Please design the member that carries the rear edge of the deck and ties the two side plates together. x runs from the middle, z up from the bench, and everything lies on one line 442 mm behind the deck's front.

- Side plates: inner faces at x ±275. Each has M6 clearance holes at z 34 and 75, and a blind slot, 3.5 deep, for a 4 mm dowel at z 54.5.
- Deck plate: underside at z 84.5, M4 screws coming down at x -200, 0 and 200.
- Floor sheet: top at z 24.5, M4 screws coming up at the same x.
- Rear skin: inner face 7.5 behind the line. Two M12 fittings pass through it at x 60 and 110, z 54, with nuts 18 across flats on the inside.

A cable grommet limits you to 8 in front of the line at the right end. Someone may lean on the deck with 200 N. Thirty a year.

The gap between floor and deck plate sets a height of 60, and skin and grommet leave 15.5 of depth. A 15 x 60 flat bar of 6061, sawn to 550, fills that with hardly any machining.

With 200 N at mid-span the moment is 200 x 550 / 4 = 27,500 N mm. Even at a section with a fitting's hole that is only some 3 MPa.

Each end has two M6 threads 14 deep and, midway between them, a dowel hole reamed 0.02 under size for a press fit. Three M4 threads, 10 deep, enter the top and three the underside.

The M12 nuts measure 20.8 over their corners, so two 26 mm holes go right through the bar. They leave at least 16 mm of metal above and below. All threads and dowel holes are made in a jig, so that they meet both side plates.

The part in OpenSCAD (millimetres):

```openscad
// Rear rib; z = 0 is its underside, 24.5 above the bench.

$fn = 96;
eps = 0.01;

// Rotations that turn z toward each way
UP = [0, 0, 0];
DOWN = [180, 0, 0];
LEFT = [0, -90, 0];
RIGHT = [0, 90, 0];
BACK = [-90, 0, 0];

PITCH = [[2, 0.4], [3, 0.5], [4, 0.7], [5, 0.8], [6, 1]];
LEAD_IN = 0.3;
DOWEL_PRESS = 0.02;
DOWEL_D = 4;
DOWEL_L = 10;
DOWEL_OUT = 3;
SHEET = 1.5;
HALF = 275;
DECK_Z = 94;
PLATE_T = 8;
PLATE_Z = DECK_Z - SHEET;
UNDER_Z = PLATE_Z - PLATE_T;
RIB_T = 15;
RIB_H = 60;
RIB_Z = UNDER_Z - RIB_H;
BASE_SCREW_Z = [34, 75];
RIB_SCREW_X = [-200, 0, 200];
PANEL_X = [60, 110];
PANEL_Z = 54;
PANEL_ROOM = 26;

// Holes in a face that looks toward way.
module hole(mouths, way, d, depth, lead_in = 0) {
    for (mouth = mouths)
        translate(mouth) rotate(way) {
            translate([0, 0, -depth])
                cylinder(d = d, h = depth + eps);
            if (lead_in > 0)
                translate([0, 0, -lead_in])
                    cylinder(r1 = d / 2, r2 = d / 2 + lead_in + eps, h = lead_in + eps);
        }
}

// Blind threads, drilled three pitches deeper.
module tapped(mouths, way, size, depth) {
    pitch = lookup(size, PITCH);
    hole(mouths, way, size, depth);
    hole(mouths, way, size - pitch, depth + 3 * pitch);
}

// A frame dowel is pressed in until DOWEL_OUT stands out.
module dowel_seats(mouths, way) {
    hole(mouths, way, DOWEL_D - DOWEL_PRESS, DOWEL_L - DOWEL_OUT + 1, LEAD_IN);
}

RIB_DOWEL_Z = (BASE_SCREW_Z[0] + BASE_SCREW_Z[1]) / 2;

module rib() {
    difference() {
        translate([-HALF, -RIB_T / 2, 0])
            cube([2 * HALF, RIB_T, RIB_H]);
        for (end = [[-HALF, LEFT], [HALF, RIGHT]]) {
            tapped([for (z = BASE_SCREW_Z) [end[0], 0, z - RIB_Z]], end[1], 6, 14);
            dowel_seats([[end[0], 0, RIB_DOWEL_Z - RIB_Z]], end[1]);
        }
        for (face = [[0, DOWN], [RIB_H, UP]])
            tapped([for (x = RIB_SCREW_X) [x, 0, face[0]]], face[1], 4, 10);
    }
}

difference() {
    rib();
    hole([for (x = PANEL_X) [x, RIB_T / 2, PANEL_Z - RIB_Z]], BACK, PANEL_ROOM, RIB_T + eps);
}
```
